Two upright side plates hold the camera at the nose of a racing quadcopter, which makes 4,000 a year. Distances run forward from the frame centre, heights up from the lower of two flat plates that they stand between.

- The gap between the flat plates is 34.0 mm. Both are 2 mm thick, with a round-ended slot 2.05 mm wide and 8.6 mm long, centred 33.4 mm forward. The slots are cut 0.05 mm wider than the side plates' sheet measures.
- The lower flat plate is screwed on last, with the frame turned over. It should hold the side plates without further fasteners, and they must stand by themselves until then.
- Above 28 mm height, a clamp plate and an arm fill the space up to 27.7 mm forward.
- A propeller passes in front: go no further forward than 48 mm.
- The camera is 28 mm high, with two M2 holes in each side, 7 mm apart. It tilts from level to at least 50 degrees, lens toward the lower plate.
- It must take crashes outdoors.
- The shop routes sheet, but no carbon- or glass-fibre laminate.

The slots call for a sheet 2 mm thick, and the plates are routed from UV-stabilised polycarbonate. The shop can rout phenolic laminate too, but that is too brittle for crashes: its notched impact strength is about a tenth of polycarbonate's, or less. Keep thread lock off the polycarbonate, since that can crack it. A 7 mm tab at each end passes through the flat plates, and its corners bear in the slots' round ends.

Between its shoulders the plate is 34.1 mm high, 0.1 mm more than the gap, so screwing down the last flat plate pinches it. Shoulders before and behind each tab let it stand alone. Small 1.2 mm reliefs beside the tabs let the shoulders seat, since a cutter can't leave a sharp inside corner.

The rear edge stands 28 mm forward at the top and passes the arm by 0.3 mm, measured fore and aft. The rounded nose reaches 46 mm, inside the propeller limit.

The pivot hole sits at 17 mm height, midway in the gap, which gives the camera equal room above and below. An arc slot at 7 mm radius takes the second screw and allows 0 to 60 degrees. Hole and slot are 2.2 mm wide for M2.

The model, in build123d:

```python
"""Camera plate, drawn flat: -X is forward from the frame centre, Y is height above the lower flat plate.

The names below call the lower flat plate the top plate, and the upper one the main plate.
The camera plate's sheet is UV-stabilised polycarbonate: keep thread lock off it.
"""

from build123d import *

ARM_T = 4
PLATE_T = 2
CORNER_R = 1  # top front corner and toe
TAB_Y, TAB_L = -33.4, 7
TAB_LEAD = 0.3  # lead-in on the tabs
CAMERA_PLATE_PINCH = 0.1
PIVOT = (-40, 17)  # the camera's tilt axis, midway between the two flat plates
NOSE, NOSE_R = (-46.8, 17), 5.5
SHOULDER_X, TOE_X, TOE_H = -41.8, -40.2, 2.5
HOLLOW, HOLLOW_R = (-35.5, 8), 3
FOOT_X, BACK_KNEE_Y, BACK_KNEE_R = -25.5, 25, 10
BACK_X = -28  # a shoulder behind the tab, so that the plate stands by itself; it passes arm and clamp plate by 0.2, square to their slanting edges
CAMERA_SCREW_D = 2.2  # M2 clearance
TILT_SLOT_R, TILT_FROM, TILT_TO = 7, 0, 60  # a screw behind the pivot locks the lens at this tilt toward the lower flat plate
RELIEF_D = 1.2  # lets the shoulders seat beside the tabs
STANDOFF_L = 28
HEAD_H = 1.65
TOP_PLATE_Z = HEAD_H
STANDOFF_Z = TOP_PLATE_Z + PLATE_T
CLAMP_PLATE_Z = STANDOFF_Z + STANDOFF_L
ARM_Z = CLAMP_PLATE_Z + PLATE_T
MAIN_PLATE_Z = ARM_Z + ARM_T
CAMERA_PLATE_H = MAIN_PLATE_Z - STANDOFF_Z + CAMERA_PLATE_PINCH


def corners(sketch, *points):
    """The sketch's vertex nearest to each point."""
    return [sketch.vertices().sort_by_distance(Vector(point))[0] for point in points]


front, back, high = TAB_Y - TAB_L / 2, TAB_Y + TAB_L / 2, CAMERA_PLATE_H
shoulder, toe = (SHOULDER_X, high), (TOE_X, TOE_H)
with BuildPart() as plate:
    with BuildSketch() as outline:
        with BuildLine():
            Polyline(shoulder, NOSE, HOLLOW, toe, (TOE_X, 0), (FOOT_X, 0), (BACK_X, BACK_KNEE_Y), (BACK_X, high), close=True)
        make_face()
        fillet(corners(outline, NOSE), NOSE_R)
        fillet(corners(outline, HOLLOW), HOLLOW_R)
        fillet(corners(outline, (BACK_X, BACK_KNEE_Y)), BACK_KNEE_R)
        fillet(corners(outline, shoulder, toe), CORNER_R)
        with Locations((TAB_Y, -PLATE_T / 2), (TAB_Y, high + PLATE_T / 2)):
            Rectangle(TAB_L, PLATE_T)
        with Locations(*[(x, y) for x in (front - RELIEF_D / 2, back + RELIEF_D / 2) for y in (0, high)]):
            Circle(RELIEF_D / 2, mode=Mode.SUBTRACT)
        chamfer(corners(outline, *[(x, y) for x in (front, back) for y in (-PLATE_T, high + PLATE_T)]), TAB_LEAD)
    extrude(amount=PLATE_T, dir=(0, 0, 1))
    with Locations(PIVOT):
        Hole(CAMERA_SCREW_D / 2)
    with BuildSketch():
        with BuildLine():
            track = CenterArc(PIVOT, TILT_SLOT_R, TILT_FROM, TILT_TO - TILT_FROM)
        SlotArc(track, CAMERA_SCREW_D)
    extrude(amount=PLATE_T, dir=(0, 0, 1), mode=Mode.SUBTRACT)

result = plate.part
```
